The hub of an omni wheel carries twelve free rollers, so that the wheel can also move sideways. Datum: middle plane and axis. 30,000 a year, dry floors.

- Rollers: 12.4 mm thick, 17.8 mm long, barrel-shaped to a 64 mm circle. Their axes are tangent at radius 25.8 mm and z ±7.3; six a side, with one side turned by 30°.
- Each turns on a loose steel pin, 2 x 21.8 mm.
- A plate, 57.6 x 1.2 mm, closes each side on a seat at z ±8.4. Six 1.7 mm screws at radius 25 mm, midway between rollers, reach z ±3.1. Round each, the plate has a boss 5 mm across and 1.2 mm deep.
- Drive: a plastic insert pressed in from +z, 12 mm across at z 6.9 and tapered by 1° a side down to z -5, with a 1.5 x 0.55 mm key and a flange 13.7 x 1.5 mm that ends at z 8.4.
- Loads: 12.3 N on any roller, 0.088 N·m.
- Stay inside radius 31 mm, clear of the floor.

Everything that goes into this hub comes from its two faces, so every pocket opens that way. The mould then needs no slides and parts round the middle of the rim.

Each pin lies in a slot 2.12 mm wide and 22.24 mm long, with a funnel at its mouth. The floor pushes the pin against the slot's side, not towards the opening: 6.15 N over 2 x 1.8 mm, or 1.7 MPa, which is little for ABS. Windows 18.2 mm long leave each roller 0.4 mm of end play, and their floors follow the barrel at 0.8 mm.

The rim is 60.4 mm across, so the rollers stand out by 1.8 mm. Between the two rows lies a web, mostly 1.8 mm thick. The posts between rollers carry the screws in 1.35 mm pilots and are cored out behind the rim to avoid thick plastic. The centre hole is 0.06 mm tight on the insert, with a slot for its key.

The part in build123d (millimetres):

```python
"""Hub."""

import math
from build123d import *

DRAFT, FINE_DRAFT = 1, 0.6  # the finer one in the screws' pilot holes
WHEEL_D = 64
WHEEL_W = 27
ROLLERS = 6
ROLLER_D = 12.4
PITCH = 360 / ROLLERS
ROLLER_R, ROW_Z = (WHEEL_D - ROLLER_D) / 2, (WHEEL_W - ROLLER_D) / 2
HUB_D, HUB_W, HUB_EDGE, POST_CORNER = 60.4, 19.2, 0.4, 0.7
WINDOW_L, WINDOW_GAP, WINDOW_CORNER = 18.2, 0.8, 0.9
POCKET_GAP, WEB_T, HUB_WALL, HUB_RIB, HUB_BOSS_D = 0.9, 1.8, 1.5, 1.2, 16.4
CELL_R, CORING_R, CORING_L, CORING_W = 23, 27.8, 4, 1.7
RETAINER_D, RETAINER_T, RETAINER_PLAY = 57.6, 1.2, 0.2
SEAT_Z = HUB_W / 2 - RETAINER_T
HUB_SCREW_R = 25
HUB_SCREW_D = 1.7
HUB_PILOT_D = 1.35
HUB_PILOT_H = 5
CUP_D = 5
CUP_H = 1.2
ROLLER_PIN_D, ROLLER_PIN_L = 2, 21.8  # a needle roller to DIN 5402-3, at its longest
ROLLER_PIN_PLAY, ROLLER_PIN_END_PLAY, FUNNEL = 0.12, 0.22, 0.5  # of its slot, across and at each end
INSERT_D = 12
INSERT_FLANGE_D = 13.7
INSERT_FLANGE_H = 1.5
KEY_W, KEY_H, INSERT_GRIP, FLANGE_PLAY = 1.5, 0.55, 0.06, 0.3  # the insert is pressed in from the outer side
TOP = (Align.CENTER, Align.CENTER, Align.MAX)


def level(z):
    return Plane.XY.offset(z)


def lean(height, angle=FINE_DRAFT):
    """How far a drafted wall leans over its height."""
    return height * math.tan(math.radians(angle))


def rims(part, z, radius):
    """The circular edges of that radius at height z."""
    return [e for e in part.edges().filter_by(GeomType.CIRCLE) if abs(e.arc_center.Z - z) < 0.01 and abs(e.radius - radius) < 0.06]


def barrel_sketch(gap, length):
    """Half a roller's section about the x axis: its crown is an arc of the wheel's circle, grown by gap."""
    with BuildSketch() as section:
        with Locations((0, -ROLLER_R)):
            Circle(WHEEL_D / 2 + gap)
        Rectangle(length, ROLLER_D, align=(Align.CENTER, Align.MIN), mode=Mode.INTERSECT)
    return section.sketch


def roller_pocket():
    """Room for the roller that lies at -y on the hub's upper face."""
    with BuildPart(mode=Mode.PRIVATE) as ends:
        with BuildSketch(Plane.XZ):
            with Locations((0, HUB_W)):
                Trapezoid(WINDOW_L + 2 * lean(HUB_W - ROW_Z, DRAFT), HUB_W + 1, 90 - DRAFT, rotation=180, align=(Align.CENTER, Align.MIN))
        extrude(amount=WHEEL_D)
    with BuildPart() as bay:
        with BuildSketch(level(WEB_T / 2)):
            with Locations((0, -2 * ROLLER_R)):
                Circle(WHEEL_D / 2 + POCKET_GAP)
            with Locations((0, -ROLLER_R)):
                Rectangle(WINDOW_L + 2, ROLLER_D, align=(Align.CENTER, Align.MIN), mode=Mode.INTERSECT)
        extrude(amount=HUB_W / 2)
        draft(bay.faces().filter_by(lambda f: abs(f.normal_at().Z) < 0.1), level(WEB_T / 2), -DRAFT)
        add(ends.part, mode=Mode.INTERSECT)
    with BuildPart() as pocket:
        revolve(Pos(0, -ROLLER_R, ROW_Z) * barrel_sketch(WINDOW_GAP, WINDOW_L + 2), Axis((0, -ROLLER_R, ROW_Z), (1, 0, 0)))
        add(ends.part, mode=Mode.INTERSECT)
        fillet(pocket.faces().filter_by(GeomType.PLANE).edges(), WINDOW_CORNER)
        add(bay.part)
    return pocket.part


def hub_coring():
    """For the post at +x on the upper face: the cell between two ribs, the coring behind the rim and the screw's seat and hole."""
    with BuildPart() as coring:
        with BuildSketch(level(SEAT_Z)) as cell:
            Circle(CELL_R)
            Circle(HUB_BOSS_D / 2, mode=Mode.SUBTRACT)
            with PolarLocations(2 * ROLLER_R, ROLLERS, PITCH / 2):
                Circle(WHEEL_D / 2 + POCKET_GAP + HUB_WALL, mode=Mode.SUBTRACT)
            with PolarLocations(0, ROLLERS // 2, PITCH / 2, 180):
                Rectangle(HUB_D, HUB_RIB, mode=Mode.SUBTRACT)
            add(cell.faces().sort_by(Axis.X)[-1], mode=Mode.REPLACE)
            fillet(cell.vertices(), 1)
            with Locations((CORING_R, 0)):
                SlotOverall(CORING_L, CORING_W, rotation=90)
        extrude(amount=WEB_T / 2 - SEAT_Z, taper=DRAFT)
        with Locations((HUB_SCREW_R, 0, SEAT_Z)):
            Cone((CUP_D + RETAINER_PLAY) / 2, (CUP_D + RETAINER_PLAY) / 2 + lean(CUP_H, DRAFT), CUP_H, align=TOP)
        with Locations((HUB_SCREW_R, 0, SEAT_Z - CUP_H)):
            Cone(HUB_PILOT_D / 2 - lean(HUB_PILOT_H), HUB_PILOT_D / 2, HUB_PILOT_H, align=TOP)
            Cone(HUB_PILOT_D / 2, HUB_SCREW_D / 2 + 0.1, 0.4, align=TOP)
    return coring.part


def pin_slot():
    """Takes both ends of a roller's pin; the funnel at its mouth centres a pin that is 0.8 off."""
    with BuildPart() as slot:
        with BuildSketch(level(SEAT_Z - FUNNEL)):
            with Locations((0, -ROLLER_R)):
                Rectangle(ROLLER_PIN_L + 2 * ROLLER_PIN_END_PLAY, ROLLER_PIN_D + ROLLER_PIN_PLAY)
        extrude(amount=FUNNEL, taper=-45)
        Cylinder(RETAINER_D / 2 + RETAINER_PLAY / 2, HUB_W, mode=Mode.INTERSECT)
        with BuildSketch(Plane.YZ):
            with Locations((-ROLLER_R, ROW_Z - ROLLER_PIN_D / 2)):
                Rectangle(ROLLER_PIN_D + ROLLER_PIN_PLAY, SEAT_Z - ROW_Z + ROLLER_PIN_D / 2, align=(Align.CENTER, Align.MIN))
            fillet(vertices().group_by(Axis.Y)[0], ROLLER_PIN_D / 2)
        extrude(amount=ROLLER_PIN_L / 2 + ROLLER_PIN_END_PLAY, both=True)
    return slot.part


HUB_FACES = [Rotation(0, 180, 0), Rotation(0, 0, PITCH / 2)]
ROLLER_SEATS = [face * Rotation(0, 0, k * PITCH) for face in HUB_FACES for k in range(ROLLERS)]


def insert_sketch(z, play=0):
    with BuildSketch(level(z)) as body:
        Circle((INSERT_D + play) / 2)
        Rectangle(INSERT_D / 2 + KEY_H + play / 2, KEY_W + play, align=(Align.MIN, Align.CENTER))
    return body.sketch


pocket, coring, slot = roller_pocket(), hub_coring(), pin_slot()
lip, rim, seat = RETAINER_D / 2 + RETAINER_PLAY, HUB_D / 2 - lean(HUB_W / 2, DRAFT), (INSERT_FLANGE_D + FLANGE_PLAY) / 2
with BuildPart() as hub:
    with BuildSketch(Plane.XZ):  # the mould parts round the middle of the rim
        Polygon((0, 0), (HUB_D / 2, 0), (rim, HUB_W / 2), (lip + lean(RETAINER_T, DRAFT), HUB_W / 2), (lip, SEAT_Z), (0, SEAT_Z), align=None)
        mirror(about=Plane.XZ)
    revolve(axis=Axis.Z)
    with Locations(*ROLLER_SEATS):
        add(pocket, mode=Mode.SUBTRACT)
    fillet([e for e in hub.edges() if abs(e.center().Z) > HUB_W / 2 - 0.01 and e.length < 2], POST_CORNER)
    outside = hub.faces().filter_by(GeomType.CONE).sort_by(SortBy.AREA)[-2:]
    fillet([e for e in outside.edges() if abs(e.center().Z) > 1 and e.geom_type != GeomType.LINE], HUB_EDGE)
    with Locations(*ROLLER_SEATS):
        add(coring, mode=Mode.SUBTRACT)
        add(slot, mode=Mode.SUBTRACT)
    extrude(insert_sketch(SEAT_Z - INSERT_FLANGE_H, -INSERT_GRIP), -HUB_W, taper=DRAFT, mode=Mode.SUBTRACT)
    with Locations((0, 0, SEAT_Z)):
        Cone(seat - lean(INSERT_FLANGE_H, DRAFT), seat, INSERT_FLANGE_H, align=TOP, mode=Mode.SUBTRACT)
    chamfer(rims(hub, SEAT_Z, seat), 0.3)

result = hub.part
```
